- The length-setting member of a prosthetic shin, made to each wearer's measure.
- Datum: its lower end, z = 0, which stands on the shoulder of the ankle fitting.
- Ankle fitting: a bonded spigot 28.9 mm in diameter and 36 mm long, with a 1 mm fillet at its root.
- Knee: a slit clamp with a 34.04 mm bore, 41 mm deep. For the pattern wearer its floor is at z = 124.
- Strain gauges are bonded round the bore from z = 43 to 53, to read load and ankle moment. Their cable and its plug pair lie inside.
- Load: 180 N m of bending with 1,470 N down, at every hard step.
- Rain and sweat; low mass.
- 1,500 a year, in many lengths.

Since every wearer needs another length, the part should be a plain cut from stock with no feature tied to its length. It is drawn 7075 tube, reamed to 29 mm inside and ground to 34 mm outside, sawn to 124 mm for the pattern wearer, then faced and anodised.

The clamp fixes the outside and the spigot the bore, with 0.1 mm on the diameter left for adhesive. Drawing holds either diameter only to about ±0.13 mm, which is too coarse for both. So the stock is drawn to 34.3 mm outside and 28.7 mm inside. The outside is centreless ground, to measure 33.96 to 34.00 mm once anodised, and the bore is reamed right through to 29 mm. The 2.5 mm wall is strong enough: 180 N m over a section modulus of 1,816 mm³ is 99 MPa, and the weight adds 6. Yield is near 500 MPa. As the load returns at every hard step, fatigue decides: the stress swings 53 MPa either side of its mean, and anodised 7075 stands about 85. Fretting at the clamp's mouth takes some of that margin, so the cyclic test of ISO 10328 must confirm it. In the bore, where the gauges sit, bending gives 85 MPa and a strain of about 0.12 %, a clear signal. The bore also has room for the cable.

Beyond that, only the ends are worked. A 1 mm chamfer in the lower bore clears the fillet at the spigot's root, so the tube stands on the shoulder. A 0.5 mm chamfer outside the top leads it into the clamp.

The part in FreeCAD (millimetres):

```python
"""Shin tube."""

import FreeCAD as App
import Part
from FreeCAD import Vector

KNEE_Z = 493
ANKLE_Z = 145
EDGE = 0.5  # usual chamfer
SHIN = [
    (-216, -29, 17, -25, 24, -4, 9, 15, 28),
    (-159, -46, 21, -41, 32, 10, 25, 19, 50),
    (-101, -53, 27, -47, 42, -1, 62, 25, 72),
    (-44, -55, 30, -51, 38, -31, 62, 24, 74),
]
FOOT_ROUND = (6, 2)
TUBE_D, TUBE_BORE, TUBE_ENTRY = 34, 29, 41
FITTING_SHOULDER_Z = 43
FITTING_FILLET = 1
FRAME_FOOT_Z = SHIN[0][0] - FOOT_ROUND[0]
TUBE_Z = ANKLE_Z + FITTING_SHOULDER_Z
TUBE_L = KNEE_Z + FRAME_FOOT_Z + TUBE_ENTRY - TUBE_Z


def rim(shape, d, z):
    """The circular edges of one diameter at height z."""
    return [
        e
        for e in shape.Edges
        if isinstance(e.Curve, Part.Circle)
        and abs(e.Curve.Radius - d / 2) < 1e-4
        and abs(e.Curve.Center.z - z) < 1e-4
    ]


shin_tube = Part.makeCylinder(TUBE_D / 2, TUBE_L)
shin_tube = shin_tube.cut(Part.makeCylinder(TUBE_BORE / 2, TUBE_L + 2, Vector(0, 0, -1)))
shin_tube = shin_tube.makeChamfer(EDGE, rim(shin_tube, TUBE_D, TUBE_L))
shin_tube = shin_tube.makeChamfer(FITTING_FILLET, rim(shin_tube, TUBE_BORE, 0))

result = shin_tube
Part.show(result)
```
